Inside a robot arm, a short vertical shaft links two toothed belts. I need the housing for its two bearings. Zero is the cast pad it stands on; up is positive.

Both bearings are 12 × 32 × 10 mm, the lower from −7 to +3, the upper from +17 to +27. The upper one locates the shaft. The lower one floats, with a wave washer 2 mm high above it as preload. A 17 mm spacer turns between them. Below, a belt's edge runs at −9.5 and pulls up to 384 N sideways, centred at −19.5. Above, a pulley leaves a pocket 40 mm across whose roof is at +30.8; its belt pulls up to 90 N the opposite way, centred at +26.5.

The pad has a slot 39 mm wide for the housing's lower part. Four M4 × 20 screws come up beside it at ±6 mm along the slot and ±25 mm across, reaching +7.2. Housing and shaft slide 4 mm together to tension the lower belt. Annual need: 500.

Two bearing seats on one axis make this a turned part. I use 6061-T6, with both 32 mm bores to H7.

The 384 N acts 17.5 mm below the lower bearing's centre and the opposite 90 N 4.5 mm above the upper one's, with 24 mm between the bearings. The lower seat therefore takes (384 × 41.5 + 90 × 4.5) / 24, about 680 N, so it hangs through the slot, close to the belt. The body ends at −8.5, 1 mm above the belt's edge.

Outside, the body is 38 mm, which leaves 3 mm of wall, slides in the 39 mm slot and fits the pulley's pocket. It ends at +30, 0.8 mm under the roof.

Between the bores a 27 mm land runs from +5 to +17. The upper outer race rests on it, and the wave washer pushes the lower race away from it. The 17 mm spacer turns inside with 5 mm to spare.

A 62 mm flange, 7.5 mm thick, sits on the pad and is tapped right through for the four M4 screws, so loosening them from below frees the housing to slide.

CAD program (CadQuery, mm):

```python
"""Intermediate housing. The pad it stands on is at z = 12, so heights here are 12 mm more than those from the pad."""

import cadquery as cq

LEAD_IN = 0.5


def corners(x, y, middle=0):
    return [(middle + i * x, j * y) for i in (-1, 1) for j in (-1, 1)]


WAVE_WASHER_H = 2
IDLER_BEARING = (12, 32, 10)
IDLER_BEARING_Z = (5, 29)
IDLER_LAND_D = 27
IDLER_PAD_Z, IDLER_D, IDLER_FLANGE_D, IDLER_FLANGE_TOP, IDLER_ENDS, IDLER_SCREWS = 12, 38, 62, 19.5, (3.5, 42), corners(6, 25)


def half_section(profile):
    """The half section of a turned profile given as (diameter, z)."""
    return cq.Workplane("XZ").polyline([(d / 2, z) for d, z in profile]).close()


def tapped_holes(places, size, top, depth):
    """Metric threads down from the surface, right through."""
    return cq.Workplane("XY", origin=(0, 0, top)).pushPoints(places).circle(size / 2).extrude(-depth)


SPACER_Z = IDLER_BEARING_Z[0] + IDLER_BEARING[2]


def intermediate_housing_profile():
    """The upper outer ring rests on the land. The lower one floats, and a wave washer under the land preloads the pair."""
    (foot, top), bore, lower, upper = IDLER_ENDS, IDLER_BEARING[1], SPACER_Z + WAVE_WASHER_H, IDLER_BEARING_Z[1]
    return [(bore, foot), (IDLER_D, foot), (IDLER_D, IDLER_PAD_Z), (IDLER_FLANGE_D, IDLER_PAD_Z), (IDLER_FLANGE_D, IDLER_FLANGE_TOP),
            (IDLER_D, IDLER_FLANGE_TOP), (IDLER_D, top), (bore, top), (bore, upper), (IDLER_LAND_D, upper), (IDLER_LAND_D, lower), (bore, lower)]


housing = (
    half_section(intermediate_housing_profile())
    .revolve(360, (0, 0, 0), (0, 1, 0))
    .faces("<Z or >Z").edges().chamfer(LEAD_IN)
    .edges("%CIRCLE").edges(cq.selectors.RadiusNthSelector(-1)).chamfer(LEAD_IN)  # flange rims
    .cut(tapped_holes(IDLER_SCREWS, 4, IDLER_FLANGE_TOP, IDLER_FLANGE_TOP - IDLER_PAD_Z))
)

result = housing
```
